Please design the plate from which our coater sputters its copper film. One is fitted in each machine, 12 machines a year, and one person changes it by hand from below.

It hangs under a water-cooled cathode face, 560 x 127 mm with 10 mm corner radii, with 0.2 mm graphite foil between. Taking the face's centre as datum, the cathode has M4 threads, 12 mm deep, at x = 0, ±127 and ±254, y = ±57.5. Its magnets lie 8 mm behind the face, and at most 19 mm may part them from the sputtered surface.

An earthed shield surrounds the plate: its walls leave an opening of 563 x 130 mm, and its lip below is open 550 x 106 mm. The plate is at up to 1,000 V, so no glow may start at its sides, and no screw may be sputtered. Two 200 mm wafers pass below, centred at x = ±112. Vacuum is 1e-7 mbar before argon is let in.

The film has the plate's composition, so the plate is oxygen-free copper throughout, milled all over so that it lies flat on the foil and sheds its heat.

It has the cathode face's outline, 560 x 127 mm with 10 mm corners. That leaves 1.5 mm to the shield's walls, too little for a glow, and reaches 280 - 212 = 68 mm past the wafers' outer edges, where the film would otherwise thin out.

More thickness lasts longer but weakens the field at the surface. At 10 mm the magnets are 8 + 0.2 + 10 = 18.2 mm away, within the 19 allowed. The plate weighs 56 x 12.7 x 1 cm x 8.96 g/cm³ = 6.4 kg, which one person can hold up.

Ten M4 screws pass 5 mm holes. Counterbores, 8 mm wide and 5 mm deep, sink the 4 mm heads below the surface. Their inner edges lie at y = 53.5, just behind the shield's lip at 53, so the plasma does not reach the screws.

The model, in build123d:

```python
"""Copper target."""

import math
from build123d import *

TARGET = (560, 127)
TARGET_T = 10
TARGET_HOLES = [(127 * k, y) for k in range(-2, 3) for y in (-57.5, 57.5)]
TARGET_SINK = 5
CENTRE, CUT = [(0, 0)], Mode.SUBTRACT


def spot(axis, u, v, along):
    return {"Z": (u, v, along), "X": (along, u, v), "Y": (u, along, v)}[axis]


def raise_sketch(sketch, a, b, axis="Z", mode=Mode.ADD):
    plane = {"Z": Plane.XY.offset(a), "X": Plane.YZ.offset(a), "Y": Plane.XZ.offset(-a)}[axis]
    extrude(plane * sketch, amount=abs(b - a), dir=spot(axis, 0, 0, math.copysign(1, b - a)), mode=mode)


def boss(d, a, b, at=CENTRE, axis="Z", mode=Mode.ADD):
    with BuildSketch() as section:
        with Locations(*at):
            Circle(d / 2)
    raise_sketch(section.sketch, a, b, axis, mode)


def drill(d, a, b, at=CENTRE, axis="Z"):
    boss(d, a, b, at, axis, CUT)


def pad(wide, long, radius, a, b, at=CENTRE, axis="Z", mode=Mode.ADD, rim=0):
    """A rectangle with round corners; with rim, only a band of that width inside its outline."""
    with BuildSketch() as section:
        with Locations(*at):
            RectangleRounded(wide, long, radius) if radius else Rectangle(wide, long)
            if rim:
                RectangleRounded(wide - 2 * rim, long - 2 * rim, radius - rim, mode=CUT)
    raise_sketch(section.sketch, a, b, axis, mode)


with BuildPart() as part:
    pad(*TARGET, 10, -TARGET_T, 0)
    drill(5, -TARGET_T, 0, TARGET_HOLES)
    drill(8, -TARGET_T, TARGET_SINK - TARGET_T, TARGET_HOLES)

result = part.part
```
